Datum: wheel centre; x along the output shaft, y towards the motor, z up.

- Job: enclose a greased worm gear and join motor to machine frame. 10,000 a year.
- Wheel 50.8 x 13 at the datum. Worm 18 across, 25 long, along y at z 31.
- Output bearing 32 x 10, x −9 to −19, sliding fit. Lip seal 19 x 5, x −22.5 to −27.5. V-ring, 16.2 across, runs at x −29.5. Shaft 12.
- Worm-shaft bearing 11 x 5, y −23 to −28, floating.
- Motor face at y 36.5: pilot 32 x 2 with a 1 mm O-ring; M5 threads every 90° at radius 25 round the worm's axis, the first straight up.
- Cover: joint at x 20.5, spigot 54 to x 18, M4 screws at y ±25.3, z ±19.
- Frame: x −28, pilot 25 x 3.5, four M4 on a 36 circle at 45°; y −35, M5 at x ±15, z ±25.
- Loads: 1,110 N across the output bearing, 420 N along the shaft; up to 90 °C.

Four sides need accurate faces and the inside is two crossing rooms, so at this volume the housing is die-cast in zinc. The die parts at x = 0, across the output shaft. One slide forms the worm tunnel and another the pocket and holes of the lower foot. Machined faces carry 0.4 mm of stock.

The drum is 60 mm across at its rim, which leaves 3 mm of wall outside the 54 mm cover register. The nose of the tunnel has about 2.5 mm. A 3 mm web ties drum to motor flange.

The output bearing presses on its seat with only 1,110 / (32 x 10) = 3.5 MPa. Its ring slides in, because zinc creeps when warm and would lose a press fit.

Only three of the motor's four M5 threads are used. The head of the fourth screw, at z 6, would stand in the drum's wall. The lower foot has a pocket between its two holes, which avoids a thick lump that would cool slowly and draw pores.

The part in CadQuery (millimetres):

```python
"""Gear housing."""

import cadquery as cq
from math import acos, atan2, cos, degrees, hypot, radians, sin, tan

STOCK = 0.4  # on the faces of die castings that are machined
DRAFT, CORE_DRAFT, BLEND = 1.5, 3, 1.5
PITCH = {2.5: 0.45, 3: 0.5, 4: 0.7, 5: 0.8}
CLEARANCE = {2.5: 2.7, 3: 3.2, 4: 4.5, 5: 5.5}
FLOATING_FIT = 0.02  # for an outer ring that slides: G7
LEAD_IN, THREAD_MOUTH = 0.5, 1.12  # a tapped hole is chamfered to this times its size
CENTRES = 31
DRUM_R, DRUM_DRAFT, DRUM_END, DRUM_FLOOR = 30, 1, 23, 20
RIM_X = 20.5
SPIGOT_R, SPIGOT_X = 27, 18
EAR_Y, EAR_Z, EAR_R, EAR_THREAD = 25.3, 19, 4.4, 6.5
EAR_CORE_R, EAR_CORE_LENGTHS = 2.2, (9, 28, 14, 28)  # the ears are cored from the far side
EAR_PIN_LENGTHS = (EAR_THREAD, 12, 12, 12)  # the first stops short of the worm tunnel
EARS = [(i * EAR_Y, j * EAR_Z) for i in (1, -1) for j in (1, -1)]
BOSS_R, SIDE_X, PILOT_R, PILOT_X = 26, 28, 12.5, 31.5  # side mounting faces: pilot 25, 4 x M4 on a circle of 36
SIDE_HOLE_R, SIDE_THREAD = 18, 6
RECESS_R, RECESS_X, SHAFT_HOLE_R = 8.5, 29.5, 6.5
HUB_R, HUB_FLOOR, HUB_MOAT_R, SIDE_BOSS_R, SIDE_BOSS_X = 18.4, 25.3, 23.2, 3.6, 18.5
OUT_BEARING, OUT_BEARING_X = (12, 32, 10), 9  # 6201
OUT_SEAT_R = (OUT_BEARING[1] + FLOATING_FIT) / 2  # the outer rings slide in, so wheel set and cover go on and off by hand
OUT_SEAL, OUT_SEAL_X = (12, 19, 5), 22.5
OUT_SHOULDER_X, OUT_SHOULDER_R, OUT_SEAL_FLOOR = OUT_BEARING_X + OUT_BEARING[2], 13.5, OUT_SEAL_X + OUT_SEAL[2]
NOSE_Y, NOSE_R, NOSE_ROUND, WAIST_Y, WAIST_R, NECK_R, NECK_ROUND = -34, 13.4, 5.5, -15, 15.3, 17.4, 10
TUNNEL_WALL, TUNNEL_FLARE = 2.5, [(13.1, -7), (13.4, 0), (13.8, 8), (14.3, 17)]  # inner radius along y
FLANGE_R, FLANGE_FRONT, FLANGE_Y, FLANGE_HOLE_R = 31.5, 33.6, 36.5, 25
FLANGE_ANGLES = (0, 90, 180)
SEAT_Y, SEAT_W, SEAT_FROM, SEAT_DRAFT = 31, 14, 18, 0.55
WEB_T = 3  # between drum and flange
FLANGE_RING_R = 17.4
FLANGE_RING_DEPTH = 0.8
REGISTER_DEPTH = 3
TIP_BEARING, TIP_BEARING_Y, TIP_SEAT_L, TIP_BOSS_R = (5, 11, 5), -23, 6.5, 8  # 685, floating in the nose
TIP_SEAT_R = (TIP_BEARING[1] + FLOATING_FIT) / 2
FOOT_Y, FOOT_X, FOOT_Z, FOOT_THREAD = -35, 15, 25, 7  # end mounting face: 4 x M5 on 30 x 50
FOOT_HOLES = [(i * FOOT_X, j * FOOT_Z) for i in (1, -1) for j in (1, -1)]
UPPER_FOOT_R, UPPER_FOOT_END, LOWER_FOOT_R, LOWER_FOOT_END = 4.9, -22, 4.6, -3
FOOT_ROUND = 1.2
POCKET_W, POCKET_H, POCKET_DEPTH, POCKET_RIB, POCKET_RIB_SUNK = 20.5, 5.2, 18.5, 2, 1.5
DRUM_SWELL = RIM_X * tan(radians(DRUM_DRAFT))
MOTOR_PILOT_R = 16


def polar(r, angle, centre=(0, 0)):
    return centre[0] + r * cos(radians(angle)), centre[1] + r * sin(radians(angle))


def outline(points):
    """A sketch through corners (u, v) or (u, v, radius)."""
    if sum(a[0] * b[1] - a[1] * b[0] for a, b in zip(points, points[1:] + points[:1])) < 0:
        points = points[::-1]
    sketch = cq.Sketch().polygon([p[:2] for p in points + points[:1]])
    for u, v, radius in sorted((p for p in points if len(p) > 2), key=lambda p: p[2]):
        sketch = sketch.vertices(cq.selectors.NearestToPointSelector((u, v, 0))).fillet(radius).reset()
    return sketch


def turned(points, axis):
    """A round piece from its corners (radius, place along the axis)."""
    origin, direction = axis
    radial = cq.Vector(0, 0, -1)
    plane = cq.Plane(origin, radial, radial.cross(cq.Vector(direction)))
    return cq.Workplane(plane).placeSketch(outline(points)).revolve(360, (0, 0, 0), (0, 1, 0))


def seam(body, *parts):
    """The edges of a body that none of its parts had."""
    old = cq.Compound.makeCompound([e for part in parts for e in part.edges().vals()])
    return body.edges().filter(lambda e: old.distance(cq.Vertex.makeVertex(*e.positionAt(0.4).toTuple())) > 1e-3)


def drill_depth(d, thread):
    """To the point of the 140 degree tap drill."""
    return thread + 1.6 * PITCH[d] + (d - PITCH[d]) / 2 * tan(radians(20))


def tapped_hole(d, thread, axis):
    core, mouth = (d - PITCH[d]) / 2, THREAD_MOUTH * d / 2
    return turned([(0, -1), (mouth, -1), (mouth, 0), (d / 2, mouth - d / 2), (d / 2, thread), (core, thread), (core, thread + 1.6 * PITCH[d]), (0, drill_depth(d, thread))], axis)


def cored_hole(d, depth, axis):
    """The tapered lead that the die leaves for a tap drill."""
    r = (d - PITCH[d]) / 2 - 0.1
    return turned([(0, -1), (r, -1), (r - (depth + 1) * tan(radians(2)), depth), (0, depth)], axis)


def drum_outline(x, swell=0.0):
    """The wheel drum with its four screw ears."""
    r, ear_r, blend = DRUM_R + swell, EAR_R + swell, 2.5 - swell
    ear_far, blend_far, gap = hypot(EAR_Y, EAR_Z), r + blend, ear_r + blend
    # half the angles that an ear takes up, seen from the drum's centre and from its own
    at_drum = degrees(acos((ear_far**2 + blend_far**2 - gap**2) / (2 * ear_far * blend_far)))
    at_ear = 180 - degrees(acos((ear_far**2 + gap**2 - blend_far**2) / (2 * ear_far * gap)))
    lean = degrees(atan2(EAR_Z, EAR_Y))
    last = at_drum - lean
    face = cq.Workplane("YZ", origin=(x, 0, 0)).moveTo(*polar(r, last))
    for a in (lean, 180 - lean, 180 + lean, 360 - lean):
        ear = polar(ear_far, a)
        start, end = a - at_drum, a + at_drum
        turn = 180 - (at_drum + at_ear) / 2
        face = (
            face.threePointArc(polar(r, (last + start) / 2), polar(r, start))
            .threePointArc(polar(blend, a + turn, polar(blend_far, start)), polar(ear_r, a - at_ear, ear))
            .threePointArc(polar(ear_r, a, ear), polar(ear_r, a + at_ear, ear))
            .threePointArc(polar(blend, a - turn, polar(blend_far, end)), polar(r, end))
        )
        last = end
    return face.close()


def drum_half(x, draft):
    """The drum from its parting at x = 0."""
    ends = [drum_outline(0, DRUM_SWELL), drum_outline(x, DRUM_SWELL - abs(x) * tan(radians(draft)))]
    return cq.Workplane(obj=cq.Solid.makeLoft([end.val() for end in ends], True))


WORM_AXIS = ((0, 0, CENTRES), (0, 1, 0))
NEAR_AXIS = ((0, 0, 0), (1, 0, 0))
FAR_AXIS = ((0, 0, 0), (-1, 0, 0))
EAR_AXES = [((RIM_X, y, z), (-1, 0, 0)) for y, z in EARS]
FOOT_AXES = [((x, FOOT_Y, z), (0, 1, 0)) for x, z in FOOT_HOLES]
LOWER_FOOT_AXES = FOOT_AXES[1::2]
SIDE_HOLES = [polar(SIDE_HOLE_R, 45 + 90 * k) for k in range(4)]
FAR_SIDE_AXES = [((-SIDE_X, y, z), (1, 0, 0)) for y, z in SIDE_HOLES]
FLANGE_HOLES = [polar(FLANGE_HOLE_R, a, (0, CENTRES)) for a in FLANGE_ANGLES]
HUB_CAST_INSIDE = [(HUB_MOAT_R, HUB_FLOOR, 0.8), (HUB_R + 0.5, HUB_FLOOR, 0.8), (HUB_R, OUT_BEARING_X, 0.5), (OUT_SEAT_R - 0.3, OUT_BEARING_X),
                   (OUT_SEAT_R - 0.6, OUT_SHOULDER_X - STOCK, 0.5), (OUT_SHOULDER_R, OUT_SHOULDER_X - STOCK), (OUT_SHOULDER_R - 0.2, OUT_SEAL_X, 0.8),
                   (OUT_SEAL[1] / 2 - 0.3, OUT_SEAL_X), (OUT_SEAL[1] / 2 - 0.5, OUT_SEAL_FLOOR - STOCK, 0.5), (SHAFT_HOLE_R + 0.1, OUT_SEAL_FLOOR - STOCK), (SHAFT_HOLE_R, RECESS_X)]
HUB_CAST_OUTSIDE = [(RECESS_R - 0.1, RECESS_X), (RECESS_R, PILOT_X), (PILOT_R + 0.3, PILOT_X), (PILOT_R + STOCK, SIDE_X + STOCK, 0.5), (BOSS_R - 0.2, SIDE_X + STOCK)]
HUB_BORES = [(0, OUT_BEARING_X - 1), (OUT_SEAT_R + LEAD_IN + 1, OUT_BEARING_X - 1), (OUT_SEAT_R, OUT_BEARING_X + LEAD_IN), (OUT_SEAT_R, OUT_SHOULDER_X),
             (OUT_SEAL[1] / 2 + LEAD_IN + 1, OUT_SHOULDER_X), (OUT_SEAL[1] / 2 + LEAD_IN + 1, OUT_SEAL_X - 1), (OUT_SEAL[1] / 2, OUT_SEAL_X + LEAD_IN),
             (OUT_SEAL[1] / 2, OUT_SEAL_FLOOR), (0, OUT_SEAL_FLOOR)]
SIDE_FACING = [(PILOT_R - 1.3, PILOT_X + 1), (PILOT_R, PILOT_X - 0.3), (PILOT_R, SIDE_X), (BOSS_R + 1, SIDE_X), (BOSS_R + 1, PILOT_X + 1)]


def foot_block(z, r, start, end):
    """A foot from y = start to end: round at its two holes, and drafted both ways from the parting at x = 0."""
    dx, dz = polar(r, 90 - DRUM_DRAFT)
    ridge = dz + (FOOT_X + dx) * tan(radians(DRUM_DRAFT))
    return (
        cq.Workplane("XZ", origin=(0, start, z))
        .moveTo(-FOOT_X - dx, dz)
        .lineTo(0, ridge)
        .lineTo(FOOT_X + dx, dz)
        .threePointArc((FOOT_X + r, 0), (FOOT_X + dx, -dz))
        .lineTo(0, -ridge)
        .lineTo(-FOOT_X - dx, -dz)
        .threePointArc((-FOOT_X - r, 0), (-FOOT_X - dx, dz))
        .close()
        .extrude(start - end)
    )


def seat_outline(y, grow=0.0):
    """A screw seat of the flange, at angle 0."""
    inner, outer = FLANGE_HOLE_R - 11, FLANGE_HOLE_R + 9
    corners = []
    for r in (inner - grow, outer + grow):
        corners.append((r, (SEAT_W + 0.3) / 2 - (r - inner) * tan(radians(DRAFT)) + grow / cos(radians(DRAFT))))
    corners += [(r, -w) for r, w in corners[::-1]]
    return cq.Wire.makePolygon([cq.Vector(r, y, CENTRES + w) for r, w in corners], close=True)


def worm_tunnel():
    """Nose, tunnel and motor flange with its three screw seats, and the upper foot."""
    seat_l = FLANGE_FRONT + 1 - SEAT_Y
    seat_ends = [seat_outline(SEAT_Y - 0.2), seat_outline(SEAT_Y - 0.2 + seat_l, seat_l * tan(radians(15)))]
    seat = cq.Workplane(obj=cq.Solid.makeLoft(seat_ends, True)).faces("<Y").edges().fillet(0.8)
    seats = seat
    for angle in FLANGE_ANGLES[1:]:
        seats = seats.union(seat.rotate((0, 0, CENTRES), (0, 1, CENTRES), -angle))

    foot = foot_block(FOOT_Z, UPPER_FOOT_R, FOOT_Y - 10, UPPER_FOOT_END).faces(">Y").edges().fillet(2.5)
    tube = turned([(0, NOSE_Y), (NOSE_R, NOSE_Y, NOSE_ROUND), (WAIST_R, WAIST_Y, 60), (NECK_R, FLANGE_FRONT - 0.5, NECK_ROUND),
                   (FLANGE_R + 5, FLANGE_FRONT + 0.2), (FLANGE_R + 5, FLANGE_Y + STOCK), (0, FLANGE_Y + STOCK)], WORM_AXIS)
    tunnel = seam(tube.union(foot), tube, foot).fillet(BLEND)
    beyond = cq.Workplane("XZ", origin=(0, FOOT_Y - STOCK, FOOT_Z)).rect(4 * FOOT_X, 4 * FOOT_X).extrude(20)
    tunnel = tunnel.cut(beyond).faces("<Y").edges().fillet(FOOT_ROUND)
    tunnel = seam(tunnel.union(seats), tunnel, seats).fillet(1)

    # the rim, which the seats run out to
    rim = turned([(FLANGE_R, 0), (FLANGE_R, FLANGE_Y + 1), (FLANGE_R + 6, FLANGE_Y + 1), (FLANGE_R + 6, 0)], WORM_AXIS)
    tunnel = seam(tunnel.cut(rim), tunnel, rim).filter(lambda e: 0 < e.positionAt(0.5).y < FLANGE_Y).fillet(0.6)
    for angle in FLANGE_ANGLES:
        slope = tan(radians(SEAT_DRAFT)) * abs(cos(radians(angle)))
        floor = [(r, SEAT_Y + (r - FLANGE_HOLE_R) * slope) for r in (SEAT_FROM, FLANGE_R + 1)]
        notch = (
            cq.Workplane("XY", origin=(0, 0, CENTRES - SEAT_W))
            .polyline(floor + [(r, SEAT_Y - NECK_ROUND) for r, _ in floor[::-1]])
            .close()
            .extrude(2 * SEAT_W)
        )
        tunnel = tunnel.cut(notch.rotate((0, 0, CENTRES), (0, 1, CENTRES), -angle))
    return tunnel


def housing_skin():
    skin = (
        drum_half(-DRUM_END, DRAFT)
        .faces("<X").edges().fillet(2.5)
        .union(drum_half(RIM_X + STOCK, DRUM_DRAFT))
        .union(turned([(0, RECESS_X), *HUB_CAST_OUTSIDE, (BOSS_R + 0.3, DRUM_END - 1), (0, DRUM_END - 1)], FAR_AXIS))
        .union(foot_block(-FOOT_Z, LOWER_FOOT_R, FOOT_Y - STOCK, LOWER_FOOT_END))
        .faces("<Y").edges().fillet(FOOT_ROUND)
    )
    tunnel = worm_tunnel()
    skin = seam(skin.union(tunnel), skin, tunnel).filter(lambda e: abs(e.positionAt(0.5).y) < EAR_Z).fillet(0.6)
    web = cq.Workplane("XY", origin=(-WEB_T / 2, DRUM_R - 8, 1)).box(WEB_T, FLANGE_Y - 1 - (DRUM_R - 8), EAR_Z - 1, centered=False)
    return skin.union(web)


def wheel_room():
    """What the die's core leaves in the drum."""
    room = turned([(0, -RIM_X - 1), (SPIGOT_R - 0.3, -RIM_X - 1), (SPIGOT_R - 1.1, DRUM_FLOOR, 1), (HUB_MOAT_R + 0.3, DRUM_FLOOR, 0.8), *HUB_CAST_INSIDE,
                   (SHAFT_HOLE_R - 0.1, RECESS_X + 1), (0, RECESS_X + 1)], FAR_AXIS)
    bosses = (
        cq.Workplane("YZ", origin=(-SIDE_X, 0, 0))
        .pushPoints(SIDE_HOLES)
        .circle(SIDE_BOSS_R + 0.4)
        .extrude(SIDE_X - SIDE_BOSS_X, taper=CORE_DRAFT)
    )
    return room.cut(bosses)


def worm_room():
    """What the die's long slide leaves in the tunnel."""
    floor, seat_end = NOSE_Y + TUNNEL_WALL, TIP_BEARING_Y - TIP_SEAT_L + STOCK
    return turned([(0, floor), (TIP_SEAT_R - 1.6, floor), (TIP_SEAT_R - 1.5, seat_end), (TIP_SEAT_R - 0.5, seat_end), (TIP_SEAT_R - 0.3, TIP_BEARING_Y),
                   (TIP_BOSS_R, TIP_BEARING_Y, 0.5), (TIP_BOSS_R + 0.3, floor, 0.8), (NOSE_R - TUNNEL_WALL + 0.2, floor, 1.5), (WAIST_R - TUNNEL_WALL, WAIST_Y),
                   *TUNNEL_FLARE, (MOTOR_PILOT_R - 0.5, FLANGE_Y + 1), (0, FLANGE_Y + 1)], WORM_AXIS)


def foot_pocket():
    """The pocket in the lower foot, with its sunk rib."""
    pocket = (
        cq.Workplane("ZX", origin=(0, FOOT_Y - 1, -FOOT_Z))
        .placeSketch(cq.Sketch().rect(POCKET_H, POCKET_W).vertices().fillet(0.9))
        .extrude(POCKET_DEPTH + 1, taper=2)
    )
    side = [(POCKET_RIB / 2, FOOT_Y + POCKET_RIB_SUNK), (POCKET_RIB / 2 + 0.5, FOOT_Y + POCKET_DEPTH + 1)]
    rib = (
        cq.Workplane("XY", origin=(0, 0, -FOOT_Z - POCKET_H))
        .polyline(side + [(-x, y) for x, y in side[::-1]])
        .close()
        .extrude(2 * POCKET_H)
    )
    return pocket.cut(rib)


def ear_core(ear, length):
    return cq.Workplane("YZ", origin=(-DRUM_END - 1, 0, 0)).pushPoints([ear]).circle(EAR_CORE_R).extrude(length + 1, taper=DRAFT)


def seat_cut(r, mouth, floor):
    """A bored seat with its lead-in."""
    way = 1 if mouth > floor else -1
    return [(r + LEAD_IN + 1, mouth + way), (r, mouth - way * LEAD_IN), (r, floor), (0, floor), (0, mouth + way)]


housing = housing_skin()
for room in (wheel_room(), worm_room(), foot_pocket()):
    housing = housing.cut(room)
for ear, length in zip(EARS, EAR_CORE_LENGTHS):
    housing = housing.cut(ear_core(ear, length))

# joint face and register of the cover
housing = housing.cut(drum_outline(RIM_X, 0.5).extrude(1))
housing = housing.cut(turned([(0, SPIGOT_X - 0.5), (SPIGOT_R, SPIGOT_X - 0.5), (SPIGOT_R, RIM_X - 0.3), (SPIGOT_R + 1.3, RIM_X + 1), (0, RIM_X + 1)], NEAR_AXIS))
for section in (HUB_BORES, SIDE_FACING):
    housing = housing.cut(turned(section, FAR_AXIS))

# motor face with register and O-ring seat, and the seat of the tip bearing
ring_y = FLANGE_Y - FLANGE_RING_DEPTH
housing = housing.cut(turned([(0, FLANGE_Y - REGISTER_DEPTH), (MOTOR_PILOT_R, FLANGE_Y - REGISTER_DEPTH), (MOTOR_PILOT_R, ring_y), (FLANGE_RING_R, ring_y), (FLANGE_RING_R, FLANGE_Y),
                              (FLANGE_R + 1, FLANGE_Y), (FLANGE_R + 1, FLANGE_Y + 1), (0, FLANGE_Y + 1)], WORM_AXIS))
housing = housing.cut(turned(seat_cut(TIP_SEAT_R, TIP_BEARING_Y, TIP_BEARING_Y - TIP_SEAT_L), WORM_AXIS))
housing = housing.cut(
    cq.Workplane("XZ", origin=(0, FLANGE_Y + 1, 0)).pushPoints(FLANGE_HOLES).circle(CLEARANCE[5] / 2).extrude(FLANGE_Y - SEAT_Y + 2)
)
housing = housing.cut(cq.Workplane("XZ", origin=(0, FOOT_Y, 0)).rect(4 * FOOT_X, 4 * FOOT_Z).extrude(1))

for d, thread, axes in ((4, EAR_THREAD, EAR_AXES), (4, SIDE_THREAD, FAR_SIDE_AXES), (5, FOOT_THREAD, FOOT_AXES)):
    for axis in axes:
        housing = housing.cut(tapped_hole(d, thread, axis))
for axis in LOWER_FOOT_AXES:
    housing = housing.cut(cored_hole(5, POCKET_DEPTH, axis))
for axis, length in zip(EAR_AXES, EAR_PIN_LENGTHS):
    housing = housing.cut(cored_hole(4, length, axis))

result = housing
```
